We need a tyre for a 640 g remote-controlled toy buggy that drives on floors, short grass and dry sand. All four wheels use the same one, so plan for 200,000 a year.

Measured from the wheel's axis and middle plane, the rigid rim has:
- two bead grooves, 40 mm in diameter, from 8.5 to 11.6 mm on each side of the middle plane
- outer flanges, 43.2 mm in diameter, from 11.6 to 13 mm
- inner ridges beside the grooves, 42 mm in diameter

The axle must ride about 41 mm above the ground. Bodywork leaves 40 mm of width, centred on the middle plane.

Each wheel carries on average 1.6 N standing and 10 N when its suspension bottoms. Driven wheels pass up to 0.095 N m. The customer fits and removes the tyre by hand, without glue. It must grip equally in both directions.

The tyre has to be soft enough to stretch over a flange and still drive without glue. I choose TPE, injection moulded round a ring core. Stripping it off stretches the 39 mm bore over a 74 mm core, about 90 %, which soft TPE bears.

- **Beads:** 2.8 mm wide, for the 3.1 mm grooves. The bore stretches by 1 mm on its seat. At a modulus of 5 MPa and a friction of 0.5, the two beads hold about 0.14 N m, against 0.095 N m.
- **Body:** 81.6 mm across and 38 mm wide, hollow, with a 1.8 mm crown under the tread and side walls that give on rough ground.
- **Tread:** 20 grooves a side, 5.7 mm wide and 2 mm deep at their inner ends. The sides are staggered by half a pitch, so blocks meet the ground in turn. A 4 mm band in the middle stays whole for hard floors.

The grooves run out to the sides, so both tread halves of the mould draw straight off along the axle.

The part in FreeCAD (millimetres):

```python
"""Tyre."""

import FreeCAD as App
import Part
from FreeCAD import Vector

TYRE_D, TYRE_W, TYRE_BORE, TREAD_COUNT, GROOVE_W, GROOVE_FROM = 81.6, 38, 39, 20, 5.7, 2
RIM_D = 43.2
RIM_W = 26
SIDES = {-1: "left", 1: "right"}
ORIGIN, AXIS = Vector(0, 0, 0), Vector(0, 0, 1)


def at(way, *points):
    return [Vector(x, 0, way * z) for x, z in points]


def arc(*points):
    return Part.Arc(*at(1, *points)).toShape()


def ring(*edges):
    return Part.Face(Part.Wire(edges)).revolve(ORIGIN, AXIS, 360)


def make_tyre():
    r, w, seat = TYRE_D / 2, TYRE_W / 2, TYRE_BORE / 2
    band = Part.makePolygon(at(1, (r - 0.9, 11.5), (r - 3.6, 11.5), (r - 3.6, -11.5), (r - 0.9, -11.5)))
    tread = ring(arc((r - 0.9, -11.5), (r, 0), (r - 0.9, 11.5)), *band.Edges)
    shoulders, grooves = [], []
    for way in SIDES:  # the grooves of one side stand between those of the other
        start = way * 90 / TREAD_COUNT
        shoulder = Part.makePolygon(at(way, (r - 0.9, 11.5), (r - 1.7, 11.7), (r - 2.2, 15), (r - 5.6, w - 0.4),
                                       (r - 6.6, w - 0.8), (r - 3.6, 11.5), (r - 0.9, 11.5)))
        # the seam of the shoulder lies in a groove, so that every block has whole faces
        shoulders.append(ring(*shoulder.Edges).rotated(ORIGIN, AXIS, start))
        cutter = Part.makeBox(10, GROOVE_W, w, Vector(r - 9, -GROOVE_W / 2, way * (GROOVE_FROM + w / 2) - w / 2))
        cutter = cutter.makeFillet(1.6, [e for e in cutter.Edges if e.BoundBox.XLength > 5])
        for i in range(TREAD_COUNT):
            grooves.append(cutter.rotated(ORIGIN, AXIS, start + i * 360 / TREAD_COUNT))
    tread = tread.fuse(shoulders).cut(grooves)

    side = [(r - 2.9, 11.5), (r - 6.3, w), (27, w), (RIM_D / 2 + 0.2, RIM_W / 2), (RIM_D / 2 + 0.2, 11.5), (seat, 11.5), (seat, 8.7),
            (22.6, 8.7), (23.4, 11.8), (27.9, w - 1.8), (r - 7.5, w - 1.8), (r - 4.6, 11)]
    tyre = ring(
        arc((r - 2.9, -11.5), (r - 2, 0), (r - 2.9, 11.5)),
        *Part.makePolygon(at(1, *side)).Edges,
        arc((r - 4.6, 11), (r - 3.8, 0), (r - 4.6, -11)),
        *Part.makePolygon(at(-1, *reversed(side))).Edges,
    )
    return tyre.fuse(tread)


result = make_tyre()
Part.show(result)
```
